A robot's round iron base has a hand hole for reaching the wiring, and it needs a removable lid. Measure heights from the floor and angles from the hole's middle. The hole is 100 mm wide and runs from 50 to 165 mm up. The wall round it is a slight cone, 387.5 mm in radius at 5 mm height and 392 mm at 262 mm. Four M6 threads are ready in the wall, level and pointing at the base's axis: at 10° either side, 44 and 242 mm up. A ledge juts out at 262 mm, and other features begin 13.5° to either side. The lid carries nothing, but boots and trolleys will knock it, and it must keep out swarf and most of the oil mist. We build 300 robots a year, with one lid each.

The lid has to follow a curved wall and survive knocks, so I use 2 mm DC01 steel sheet, laser-cut flat and then rolled. A true cone would need a shaped blank. A plain cylinder of 389.84 mm inner radius, leaned 1° with the wall, matches it to about 0.05 mm across the lid's width, so I roll that.

It spans 24° and is 244 mm high. That overlaps the hole by about 30 mm at each side and, standing 14 mm off the floor, by 36 mm below. The top edge ends 4 mm under the ledge. The height is set by the upper threads, which lie well above the hole.

The four holes are 8 mm for M6 screws. The 1 mm of play all round takes up the error of rolling.

The model, in OpenSCAD:

```openscad
// Base panel. Origin: the middle of the inner face.

$fn = 96;

DRUM_R = 392;
DRUM_FOOT_R = 387.5;
DRUM_PARTING = 262;
PANEL_SPAN = 24;
PANEL_Z = 14;
PANEL_H = 244;
PANEL_T = 2;
PANEL_SCREWS = pairs([[10, 30], [10, 228]]);

function pairs(points) = [for (p = points, side = [1, -1]) [side * p[0], p[1]]];

function drum_radius(z) =
    DRUM_FOOT_R + (DRUM_R - DRUM_FOOT_R) * (z - 5) / (DRUM_PARTING - 5);

PANEL_R = drum_radius(PANEL_Z + PANEL_H / 2) + 0.05;

// A point on a round wall, and the way out of it.
module radial(angle, r, z) {
    rotate([0, 0, angle])
        translate([r, 0, z])
            rotate([0, 90, 0])
                children();
}

module panel() {
    translate([-PANEL_R, 0, 0])
        difference() {
            rotate([0, 0, -PANEL_SPAN / 2])
                rotate_extrude(angle = PANEL_SPAN, $fn = 720)
                    translate([PANEL_R, -PANEL_H / 2])
                        square([PANEL_T, PANEL_H]);
            for (screw = PANEL_SCREWS)
                radial(screw[0], PANEL_R - 1, screw[1] - PANEL_H / 2)
                    cylinder(d = 8, h = 5);
        }
}

panel();
```
